Design the base body of a classroom robot, 200 a year, with its datum on the mid-plane at the axle (y rearward) and the underside (z = 0). It carries two gearmotors (double-ended shafts at z 15, inner faces x ±11.2, each with a 4 mm peg 2 mm proud at y −11.25, z 15, M3 at y −20.5, z 6.25 and 23.75), castors at (±38.3, −73.8) with M3 holes 38 apart at 45 degrees, line sensors on M3 at (±9.8, −62), a 65 x 24 x 13 pack at y −68, z 6.2, its bar on M3 at x ±37.5, z 21.2, a switch at (−43, −46.5), a shelf at z 26.6, a board screwed at (0, −31.5), a 2.4 mm deck flush at z 28, and a cover 61 wide, 54 high, screwed at (0, −45) and, from behind, (±23.4, z 48.6). Its friendly face holds a 45 x 20 sensor board with 16 mm cans 26 apart at z 34 and takes 50 N forward at z 51, while USB (x 0, z 46.2) and barrel (x −15.8, z 37.1) sockets end at y 18.5, flush with its rear wall.

One PETG print, floor down, keeps all these positions in one piece without a mould. The layers then lie across the face, its weak direction. So the 3 mm heart has a rib and buttress behind each ear, 6.1 mm deep and up to z = 44, which also seat the sensor board.

The tray is 120 mm wide with a 3 mm rim. Its deck ledge grows out on a ramp, so it prints without support. Behind it, two 5 mm walls carry the motors. Open slots let the idle shaft ends drop in from above, and a cross wall joins the walls where the screws pull and gives their inserts depth.

A closed 1.6 mm bulkhead parts the pack from the motors. The line sensors' insert holes are blind and leave 1 mm of plastic under the pack. The sensors' M3 x 12 screws end at z = 4.6, 0.6 mm short of that plastic. A longer screw could break through it into the lithium pack, so fit none longer. The front screw's head sits 4 mm up inside a post, under two shallow steps that the printer can bridge.

CAD program (CadQuery, mm):

```python
"""Chassis."""

import math
import cadquery as cq

SIDES = (1, -1)  # left, right
PLAY = 0.3  # between printed pieces, each side
LEAD_IN = 0.4
PCB = 1.6
M3_CLEAR = 3.4
HEAD_CLEAR = 6.2
M2_CLEAR, M2_SUNK_HEAD = 2.4, 4.5  # ISO 10642
INSERT_D = 4
INSERT_HOLE_DEEP = 9
BOSS_D = 8
TRAY_HALF, TRAY_REAR, CORNER_R = 60, -37.5, 28
FACE_Y, RIM = -95, 3
DECK_Z, DECK_T = 28, 2.4
LEDGE_Z, LEDGE_RAMP = DECK_Z - DECK_T, 2
FLOOR, WALL = 2.4, 2
REAR_Y, REAR_WALL = 18.5, 2.2
REAR_IN, FACE_IN = REAR_Y - REAR_WALL, FACE_Y + RIM
NOTCH_Z = 45.8
HEART = [(0, NOTCH_Z), (7.5, 49.7), (15, 52.8), (22, 54.4), (27.5, 54.4), (32.3, 52), (35.2, 47.5), (35.8, 42.5), (34.6, 36.5), (30.8, DECK_Z)]
EYE_PITCH, EYE_Z, EYE_HOLE = 26, 34, 16.4
SMILE_R, SMILE_ANGLE, SMILE_LOW, SMILE_WIDE, SMILE_DEEP = 26, 88, 9.6, 3.2, 1.8
USB_WINDOW, USB_Z = (11.5, 5.6), 46.2  # Mini-B
JACK_WINDOW, JACK_X = (10.6, 11.8), -15.8  # DC-005 socket for a 5.5 x 2.1 barrel plug
REAR_SCREWS = [(side * 23.4, 48.6) for side in SIDES]
POST_Y, POST, POST_SEAT, SPINE = -45, 9, 4, 3  # the cover's front screw
FACE_RIBS = [(-4.2, 4.2, EYE_Z + 4), (21.8, 25.6, EYE_Z + 10), (-25.6, -21.8, EYE_Z + 10)]  # x from, to, top
BUTTRESS_FOOT, BUTTRESS_KNEE, BUTTRESS_PLAY = (20.6, 29.2), 16, 0.6  # x from, to; z where it spreads inward; beside the ultrasonic board
TONGUE_X = 27.4
TONGUE_WIDE = 3
TONGUE_LONG = 1.6
COVER_HALF = 30.5
ROOF_Z = 54
COVER_CHAMFER = 5
SHELF_Z = 26.6
SHELF_FLOOR = 1
AXLE_Z, GEARBOX_X = 15, 11.2
BOX_W = 22.5
BOX_NOSE = 11.2
CAN_FRONT = -26
MOUNT_BACK, MOUNT_PITCH = 20.5, 17.5
MOUNT_Z = [AXLE_Z - MOUNT_PITCH / 2, AXLE_Z + MOUNT_PITCH / 2]
SHAFT_D = 5.4
PEG_D = 4
MODULE = 0.5
SECOND = (27, 13)
OUTPUT = 32
GEAR_PIN_X = -MODULE * (SECOND[1] + OUTPUT) / 2
MOTOR_WALL = 5
CASTOR_X, CASTOR_Y, CASTOR_TURN = 38.3, -73.8, 45
CASTOR_HOLES = 38
CASTOR_BOSS_Z = 8
SONAR_BOARD, SONAR_CAN, SONAR_PROUD = (45, 20), (16, 12), 4.5
SONAR_Y = FACE_Y - SONAR_PROUD + SONAR_CAN[1]  # front of its board
SONAR_HEADER_Z = -8.5
SOLDER_ROOM = 2
LINE_X = 9.8
LINE_SCREW = 33
LINE_SLOT, LINE_SLOT_X, LINE_SLOT_Y = (8, 10), 8.8, -36  # passes a three-way JST PH plug
PACK, PACK_Y, PACK_Z, PAD_T = (65, 24, 13), -68, 6.2, 2  # the foam pad is squeezed from 3
PACK_PLAY, BULKHEAD = 0.4, 1.6
BAR_Z = PACK_Z + PACK[2] + PAD_T
BAR_SCREW_X = 37.5
SWITCH_AT = (-43, -46.5)
SWITCH_HOLES = 19
SWITCH_TRAVEL = 4
SWITCH_LEVER = 3
BOARD_Z = 30
BOARD_TOP = BOARD_Z + PCB
BOARD_SCREW, BOARD_PROP = (0, -31.5), (0, -7.5)
BOARD_TAB = (8, 1.3)
JACK_HIGH = 11
JACK_Z = BOARD_TOP + JACK_HIGH / 2


def polar(radius, degrees):
    return radius * math.cos(math.radians(degrees)), radius * math.sin(math.radians(degrees))


def across(y):
    """The x-z plane at y; it extrudes toward the front."""
    return cq.Workplane("XZ", origin=(0, y, 0))


def level(z):
    return cq.Workplane("XY", origin=(0, 0, z))


def row(count, pitch):
    return [(n - (count - 1) / 2) * pitch for n in range(count)]


def span(x0, x1, y0, y1, z0, z1):
    """A block between the given faces."""
    corner = (min(x0, x1), min(y0, y1), min(z0, z1))
    return cq.Workplane("XY", origin=corner).box(abs(x1 - x0), abs(y1 - y0), abs(z1 - z0), centered=False)


def tray_outline(z, inset=0, rear=TRAY_REAR):
    half, front, radius = TRAY_HALF - inset, FACE_Y + inset, CORNER_R - inset
    return (
        level(z)
        .moveTo(half, rear)
        .lineTo(-half, rear)
        .lineTo(-half, front + radius)
        .tangentArcPoint((-half + radius, front), relative=False)
        .lineTo(half - radius, front)
        .tangentArcPoint((half, front + radius), relative=False)
        .close()
    )


def castor_holes():
    reach = [polar(end * CASTOR_HOLES / 2, CASTOR_TURN) for end in SIDES]
    return [(side * (CASTOR_X + x), CASTOR_Y + y) for side in SIDES for x, y in reach]


LINE_SCREWS = [(side * LINE_X, FACE_Y + LINE_SCREW) for side in SIDES]
BAR_SCREWS = [(side * BAR_SCREW_X, PACK_Y) for side in SIDES]
SWITCH_SCREWS = [(SWITCH_AT[0] + x, SWITCH_AT[1]) for x in row(2, SWITCH_HOLES)]
WALL_IN = GEARBOX_X - MOTOR_WALL
WALL_LUG = (-MOUNT_BACK - 4.5, -MOUNT_BACK + 4.5)

# Front tray, with a ramped ledge for the deck
room_rear = TRAY_REAR - WALL
ramp_z = LEDGE_Z - LEDGE_RAMP - 0.4
ledge = LEDGE_RAMP * math.tan(math.radians(37))
chassis = (
    tray_outline(0).extrude(DECK_Z)
    .cut(tray_outline(FLOOR, RIM, room_rear).extrude(ramp_z - FLOOR))
    .cut(tray_outline(ramp_z, RIM, room_rear).extrude(LEDGE_RAMP, taper=37))
    .cut(tray_outline(ramp_z, RIM + ledge, room_rear - ledge).extrude(DECK_Z))
    .cut(tray_outline(LEDGE_Z, RIM).extrude(DECK_T))
    .cut(span(-COVER_HALF, COVER_HALF, room_rear - 2 * ledge, TRAY_REAR, FLOOR, DECK_Z))
)

# Heart face, eyes and smile
heart = (
    across(FACE_IN)
    .moveTo(*HEART[0])
    .spline(HEART[1:], includeCurrent=True)
    .lineTo(0, DECK_Z)
    .close()
    .extrude(RIM)
    .mirror("YZ", union=True)
)
chassis = chassis.union(heart)
eyes = [(x, EYE_Z) for x in row(2, EYE_PITCH)]
chassis = (
    chassis.copyWorkplane(cq.Workplane("ZX", origin=(0, FACE_IN, 0)))
    .pushPoints([(z, x) for x, z in eyes])
    .cskHole(EYE_HOLE, EYE_HOLE + 2 * LEAD_IN, 90, depth=RIM)
)
# The eyes' openings stay clear behind the face, through the top of the ledge
chassis = chassis.cut(across(FACE_IN).pushPoints(eyes).circle(EYE_HOLE / 2 + LEAD_IN).extrude(-RIM))


def smile_point(radius, degrees):
    x, z = polar(radius, degrees)
    return x, SMILE_LOW + SMILE_R + z


smile_in, smile_out = SMILE_R - SMILE_WIDE / 2, SMILE_R + SMILE_WIDE / 2
smile_from, smile_to = -90 - SMILE_ANGLE / 2, -90 + SMILE_ANGLE / 2
smile = (
    across(FACE_Y)
    .moveTo(*smile_point(smile_out, smile_from))
    .threePointArc(smile_point(smile_out, -90), smile_point(smile_out, smile_to))
    .lineTo(*smile_point(smile_in, smile_to))
    .threePointArc(smile_point(smile_in, -90), smile_point(smile_in, smile_from))
    .close()
    .extrude(-SMILE_DEEP)
    .edges("|Y")
    .fillet(1)
)
chassis = chassis.cut(smile)

# Ribs that stiffen the face and seat the ultrasonic board, and pockets for the deck's tongues
for x0, x1, top in FACE_RIBS:
    chassis = chassis.union(span(x0, x1, FACE_IN, SONAR_Y, FLOOR, top))
tongue_half = TONGUE_WIDE / 2 + PLAY
for side in SIDES:
    x = side * TONGUE_X
    chassis = chassis.cut(span(x - tongue_half, x + tongue_half, FACE_IN - TONGUE_LONG, FACE_IN, LEDGE_Z, DECK_Z + PLAY))
# The middle rib is notched round the solder joints of that board's header
notch = (
    cq.Workplane("YZ")
    .center(SONAR_Y, EYE_Z + SONAR_HEADER_Z)
    .polyline([(-SOLDER_ROOM, -SOLDER_ROOM), (0, -2 * SOLDER_ROOM), (0, 2 * SOLDER_ROOM), (-SOLDER_ROOM, SOLDER_ROOM)])
    .close()
    .extrude(FACE_RIBS[0][1], both=True)
)
chassis = chassis.cut(notch)
# Behind each ear a buttress deepens the outer rib beside the board, and spreads over the castor's boss
(foot_in, foot_out), inner, (outer, top) = BUTTRESS_FOOT, SONAR_BOARD[0] / 2 + BUTTRESS_PLAY, FACE_RIBS[1][1:]
buttress = (
    across(SONAR_Y + PCB)
    .polyline([(foot_in, FLOOR), (foot_out, FLOOR), (foot_out, CASTOR_BOSS_Z), (outer, LEDGE_Z), (outer, top),
               (inner, top), (inner, BUTTRESS_KNEE), (foot_in, CASTOR_BOSS_Z)])
    .close()
    .extrude(SONAR_Y + PCB - FACE_IN)
)
chassis = chassis.union(buttress).union(buttress.mirror("YZ"))
chassis = (
    chassis.edges("%LINE")
    .filter(lambda e: abs(e.Center().z - top) < 0.01
            and (abs(abs(e.Center().x) - outer) < 0.01 or abs(e.Center().y - SONAR_Y - PCB) < 0.01))
    .chamfer(LEAD_IN)  # lead-in for the deck's hood, which covers the sensor board
)

# Rear floor and rear wall with its ports
chassis = chassis.union(span(-COVER_HALF, COVER_HALF, TRAY_REAR, REAR_Y, 0, FLOOR))
wall = (
    span(-COVER_HALF, COVER_HALF, REAR_IN, REAR_Y, 0, ROOF_Z)
    .edges("|Y and >Z")
    .chamfer(COVER_CHAMFER)
    .cut(across(REAR_Y).pushPoints(REAR_SCREWS).circle(M3_CLEAR / 2).extrude(REAR_WALL))
)
chassis = chassis.union(wall)
# The board's tab has a blind pocket; it and both windows have a lead-in inside
tab_pocket = (BOARD_TAB[0] + 2 * PLAY, PCB + 2 * PLAY)
for x, z, (wide, high), deep in ((0, USB_Z, USB_WINDOW, REAR_WALL), (JACK_X, JACK_Z, JACK_WINDOW, REAR_WALL),
                                 (0, BOARD_Z + PCB / 2, tab_pocket, BOARD_TAB[1])):
    mouth = cq.Plane((x, REAR_IN, z), xDir=(1, 0, 0), normal=(0, 1, 0))
    chassis = chassis.cut(cq.Workplane(mouth).rect(wide, high).extrude(deep))
    chassis = chassis.cut(cq.Workplane(mouth).rect(wide + 2 * LEAD_IN, high + 2 * LEAD_IN).extrude(LEAD_IN, taper=45))

# Cross wall for the motors' inserts; its top locates the shelf
chassis = chassis.union(
    span(-GEARBOX_X, GEARBOX_X, *WALL_LUG, FLOOR, SHELF_Z + SHELF_FLOOR).faces(">Z").edges().chamfer(LEAD_IN)
)
# Motor walls: slots for the idle shaft end and the peg, insert holes, corner posts
for side in SIDES:
    chassis = chassis.union(span(side * WALL_IN, side * GEARBOX_X, CAN_FRONT, REAR_IN, FLOOR, SHELF_Z))
    chassis = chassis.union(span(side * (COVER_HALF - RIM), side * COVER_HALF, BOX_NOSE + 1, REAR_IN, FLOOR, SHELF_Z))
    for y, wide, deep in ((0, SHAFT_D + 2, MOTOR_WALL), (GEAR_PIN_X, PEG_D + 2 * PLAY, 2.4)):
        face = cq.Workplane("YZ", origin=(side * GEARBOX_X, y, 0))
        slot = face.center(0, AXLE_Z + BOX_W / 2).slot2D(BOX_W + wide, wide, 90).extrude(-side * deep)
        chassis = chassis.cut(slot)
        face = cq.Workplane("YZ", origin=(side * GEARBOX_X, y, SHELF_Z))
        chassis = chassis.cut(face.polygon(4, wide + 4 * LEAD_IN).extrude(-side * deep))  # lead-in
    mount = cq.Plane((side * GEARBOX_X, -MOUNT_BACK, 0), xDir=(0, side, 0), normal=(side, 0, 0))
    chassis = (
        chassis.copyWorkplane(cq.Workplane(mount))
        .pushPoints([(0, z) for z in MOUNT_Z])
        .cskHole(INSERT_D, INSERT_D + 2 * LEAD_IN, 90, depth=INSERT_HOLE_DEEP)
    )
chassis = chassis.union(
    span(-WALL_IN, WALL_IN, BOARD_PROP[1] - BOSS_D / 2, BOARD_PROP[1] + BOSS_D / 2, FLOOR, SHELF_Z)
)

# Post for the cover's front screw, on a spine that ties the tray to the motor walls
chassis = chassis.union(span(-POST / 2, POST / 2, POST_Y - POST / 2, POST_Y + POST / 2, FLOOR, LEDGE_Z))
chassis = chassis.union(span(-SPINE / 2, SPINE / 2, POST_Y, BOARD_SCREW[1], FLOOR, LEDGE_Z))

# Posts for the board's screw and the battery bar
chassis = chassis.union(span(-BOSS_D / 2, BOSS_D / 2, BOARD_SCREW[1] - BOSS_D / 2, WALL_LUG[0], FLOOR, SHELF_Z))
chassis = chassis.union(level(FLOOR).pushPoints(BAR_SCREWS).circle(BOSS_D / 2).extrude(BAR_Z - FLOOR))
for places, z in (([BOARD_SCREW], SHELF_Z), (BAR_SCREWS, BAR_Z)):
    chassis = (
        chassis.copyWorkplane(level(z))
        .pushPoints(places)
        .cskHole(INSERT_D, INSERT_D + 2 * LEAD_IN, 90, depth=INSERT_HOLE_DEEP)
    )

# Battery cradle: saddles with a horn in front, and end stops that are low where the leads leave
pack_front, pack_rear = (PACK_Y + end * (PACK[1] / 2 + PACK_PLAY) for end in (-1, 1))
pack_end = PACK[0] / 2 + PACK_PLAY
for side in SIDES:
    chassis = (
        chassis
        .union(span(side * 16, side * 18, pack_front, pack_rear, FLOOR, PACK_Z))
        .union(span(side * 12.5, side * 20.5, pack_front - 3, pack_front, FLOOR, PACK_Z + 6))
        .union(span(side * pack_end, side * (pack_end + BULKHEAD), PACK_Y - 3, PACK_Y + 3, FLOOR, BAR_Z - 4))
        .union(span(side * pack_end, side * (pack_end + BULKHEAD), PACK_Y, pack_rear, FLOOR, PACK_Z + 4))
    )
# A closed bulkhead, braced on the post, carries the pack's whole rear face and shields it from the motors
chassis = chassis.union(
    span(-pack_end - BULKHEAD, pack_end + BULKHEAD, pack_rear, pack_rear + BULKHEAD, FLOOR, BAR_Z)
    .faces(">Z")
    .edges("|X")
    .chamfer(LEAD_IN)
)
chassis = chassis.union(span(-POST / 2, POST / 2, pack_rear + BULKHEAD, POST_Y, FLOOR, BAR_Z - 2))

# The post's bore; two square steps let the printer bridge the head's seat
bore = cq.Workplane("XY", origin=(0, POST_Y, 0))
chassis = (
    chassis
    .cut(bore.circle(M3_CLEAR / 2).extrude(LEDGE_Z))
    .cut(cq.Workplane("XY", origin=(0, POST_Y, 0)).circle(HEAD_CLEAR / 2).extrude(POST_SEAT))
    .cut(bore.box(HEAD_CLEAR - 1.2, M3_CLEAR + 0.1, POST_SEAT + 0.2, centered=(True, True, False), combine=False))
    .cut(bore.box(M3_CLEAR + 0.1, M3_CLEAR + 0.1, POST_SEAT + 0.4, centered=(True, True, False), combine=False))
)

# Bosses for the inserts of castors and line modules; blind ones keep the screws from the pack
for places, high, deep in ((castor_holes(), CASTOR_BOSS_Z, CASTOR_BOSS_Z), (LINE_SCREWS, PACK_Z, PACK_Z - 1)):
    chassis = chassis.union(level(0).pushPoints(places).circle(BOSS_D / 2).extrude(high))
    chassis = (
        chassis.copyWorkplane(cq.Workplane("YX"))
        .pushPoints([(y, x) for x, y in places])
        .cskHole(INSERT_D, INSERT_D + 2 * LEAD_IN, 90, depth=deep)
    )

# Floor: sunk holes and the slot for the switch, wire slots
chassis = (
    chassis.copyWorkplane(cq.Workplane("YX"))
    .pushPoints([(y, x) for x, y in SWITCH_SCREWS])
    .cskHole(M2_CLEAR, M2_SUNK_HEAD, 90, depth=FLOOR)
)
chassis = chassis.cut(
    level(0).center(*SWITCH_AT).rect(SWITCH_LEVER + SWITCH_TRAVEL + 1, SWITCH_LEVER + 1).extrude(FLOOR)
)
chassis = chassis.cut(
    level(0)
    .pushPoints([(side * LINE_SLOT_X, LINE_SLOT_Y) for side in SIDES])
    .rect(*LINE_SLOT)
    .extrude(FLOOR)
    .edges("|Z")
    .fillet(2)
)

result = chassis
```
